- Fixes the lower part of a robot's thin skirt to its chassis plate, so that the skirt can be taken off for service. The skirt's lower edge hangs 76 mm below the plate's top.
- Datum: the skirt's inner face and the plate's top.
- The skirt is 3 mm ABS, leaning 1 degree inward toward the top. Inside it is flat at most places and curved to about 550 mm at others; one shape must fit both.
- The plate's edge is about 3 mm from the skirt. It has an M4 thread 16 mm in, 6.35 mm deep.
- The only way to the screw is a 10 mm hole in a deck 178.5 mm above. The fitter can't see the screw.
- The block leaves with the skirt, sliding off the plate sideways, and slides back on.
- A trolley's knock may put 200 N on one block.
- 160 a year.

The block stays on the skirt, so it is bonded there and screwed to the plate. Its bond face is 30 mm long and 20 mm high, leans 1 degree and is curved to 550 mm. On a flat wall the ends stand off by only 30² / (8 x 550) = 0.2 mm, which adhesive fills. A 200 N knock over 600 mm² is 0.33 MPa.

The blind screw shapes the rest. A 6 mm floor with a 4.5 mm hole lets an M4 x 12 use 6 mm of the plate's thread. Above it an 8.5 mm bore keeps the screw's head upright, and its mouth widens to 10.5 mm to catch the driver.

The lower edges are chamfered 1.5 mm, so the block rides up onto the plate. Away from the wall it narrows to 14 mm.

Sintered PA12 gives the lean, curve and stepped bore in one go, without a mould. It is hidden, so it stays bare.

The part in CadQuery (millimetres):

```python
"""Skirt block."""

import math
import cadquery as cq

CLEAR = {2: 2.4, 2.5: 2.9, 3: 3.4, 4: 4.5, 5: 5.5, 6: 6.6}
CAP_HEAD = {2: 3.8, 2.5: 4.5, 3: 5.5, 4: 7, 5: 8.5, 6: 10, 8: 13}
GLUE = 0.15
SKIRT_DRAFT = 1
BOW_R = 550
BLOCK_SIZE, BLOCK_HOLE, BLOCK_FLOOR, BLOCK_LEAD_IN = (26, 30, 20), 16, 6, 1.5  # out from the wall, along it, high


def wall_block(wall_r, height):
    """The block without its bore. It is screwed to the chassis plate first, and the skirt is then bonded to it."""
    reach, width, _ = BLOCK_SIZE
    edge = GLUE + width ** 2 / (8 * wall_r)
    outline = (
        cq.Workplane("XY")
        .moveTo(edge, width / 2)
        .threePointArc((GLUE, 0), (edge, -width / 2))
        .lineTo(4, -width / 2)
        .lineTo(reach, -7)
        .lineTo(reach, 7)
        .lineTo(4, width / 2)
        .close()
    )
    profile = outline.val().fillet2D(5, outline.vertices(">X").vals())
    lean = cq.Vector(height * math.tan(math.radians(SKIRT_DRAFT)), 0, height)
    return (
        cq.Workplane(obj=cq.Solid.extrudeLinear(profile, [], lean))
        .faces("<Z")
        .edges()
        .filter(lambda e: e.Center().x > 1)
        .chamfer(BLOCK_LEAD_IN)
    )


def make_skirt_block():
    """Stands on the chassis plate. Its screw is reached from above, through the deck plate."""
    height, bore = BLOCK_SIZE[2], CAP_HEAD[4] / 2 + 0.75
    screw = CLEAR[4] / 2
    hole = (
        cq.Workplane("XZ", origin=(BLOCK_HOLE, 0, 0))
        .polyline([
            (0, 0), (screw, 0), (screw, BLOCK_FLOOR), (bore, BLOCK_FLOOR),
            (bore, height - 1), (bore + 1, height), (0, height),
        ])
        .close()
        .revolve(360, (0, 0), (0, 1))
    )
    return wall_block(BOW_R, height).cut(hole)


result = make_skirt_block()
```
